The outer end of a target aircraft's tailplane needs a cap that also carries the outer pivot of its elevator. Taking the pivot as datum, the end section reaches 52 mm forward and 48 mm aft and is about 9 mm thick. The tailplane itself stops 6 mm ahead of the pivot; behind that the elevator swings, its end 1 mm inboard of the end face, so the cap can seat only on the front part. Two M3 threads, 10 mm deep, lie 17 and 32 mm forward on the chord line; a fixed 4 mm steel pin in the elevator stands 7 mm beyond the end face, turns ±20° and pushes sideways with up to 100 N. With two to an aircraft and 60 aircraft a year, it works in salt spray at 230 m/s.

This is a small cap with a lightly loaded bearing, so one plastic piece can do both jobs. Printed PA12 runs on a steel pin without a bush, doesn't corrode beside aluminium, and needs no mould for 120 a year. It is sealed and painted.

The inner face repeats the tailplane's end section, and the outline draws in by 4 mm at the nose towards the outer face, 2 mm of it from the sweep of the tailplane's leading edge. The cap is 8 mm thick, which covers the 7 mm of pin. The load on the bearing is then 100 N ÷ (4 × 7 mm) = 3.6 MPa, low for slow, small swings.

The pivot hole is 4.3 mm, so paint or swelling won't seize it, and about 2 mm of nylon stays above and below. Two 3.4 mm holes pass M3 × 16 screws, which reach 8 mm into the threads.

CAD program (build123d, mm):

```python
"""Tail tip. x runs outboard and y forward; a station is a distance aft, so y = -station.
The pivot's axis lies at y = -3445, z = 0, and the inner face at x = 355."""

from collections import namedtuple
from build123d import *

CLEARANCE = {2.5: 2.9, 3: 3.4, 4: 4.5, 5: 5.5, 6: 6.6, 8: 9}  # ISO 273, medium
Panel = namedtuple("Panel", "x0 x1 lead0 lead1 trail0 trail1 thickness edge")  # thickness and trailing edge over the chord
SECTION = [(0, 0), (0, 0.36), (0.12, 0.58), (0.42, 0.62), (0.72, 0.40)]  # Bezier poles of a symmetric section
WING = Panel(0, 860, 1937, 2010, 2462, 2335, 0.09, 0.006)
TAILPLANE = Panel(0, 355, 3305, 3393, 3510, 3493, 0.095, 0.012)
TAIL_TIP = 8
TIP_PIN = 4
ELEVATOR_HINGE = 3445
TAIL_TIP_SCREWS = (3413, 3428)
SIDES = (1, -1)


def bores(places, d, depth):
    """Through holes that start just outside each place."""
    return [Solid.make_cylinder(d / 2, depth + 2, Plane(place * Pos(0, 0, -depth))) for place in places]


def edges_at(panel, x):
    share = (x - panel.x0) / (panel.x1 - panel.x0)
    return panel.lead0 + share * (panel.lead1 - panel.lead0), panel.trail0 + share * (panel.trail1 - panel.trail0)


def poles(panel):
    return [(along, high * panel.thickness) for along, high in SECTION] + [(1, panel.edge / 2)]


def aerofoil(panel, x, sides=SIDES, slim=1.0, lead_back=0.0, trail_in=0.0):
    """The section at x: both sides, or one side closed along the chord."""
    lead, trail = edges_at(panel, abs(x) if panel is WING else x)
    lead, trail = lead + lead_back, trail - trail_in
    curves = [[Vector(x, -lead - along * (trail - lead), side * slim * high * (trail - lead)) for along, high in poles(panel)] for side in sides]
    ends = [curves[0][-1], curves[1][-1]] if len(sides) == 2 else [curves[0][-1], Vector(x, -trail, 0), curves[0][0]]
    return Face(Wire([*(Edge.make_bezier(*curve) for curve in curves), *(Edge.make_line(a, b) for a, b in zip(ends, ends[1:]))]))


def outboard(x, station, z=0.0):
    """A place on a rib face, z pointing along the span."""
    return Location((x, -station, z), (0, 90, 0))


def inboard(x, station, z=0.0):
    return Location((x, -station, z), (0, -90, 0))


def tailplane_tip_holes():
    return [outboard(TAILPLANE.x1, station) for station in TAIL_TIP_SCREWS]


with BuildPart() as tip:
    loft([aerofoil(TAILPLANE, TAILPLANE.x1), aerofoil(TAILPLANE, TAILPLANE.x1 + TAIL_TIP, lead_back=2)])
    add(bores([at * Pos(0, 0, TAIL_TIP) for at in tailplane_tip_holes()], CLEARANCE[3], TAIL_TIP + 1), mode=Mode.SUBTRACT)
    add(bores([inboard(TAILPLANE.x1, ELEVATOR_HINGE)], TIP_PIN + 0.3, TAIL_TIP + 1), mode=Mode.SUBTRACT)

result = tip.part
```
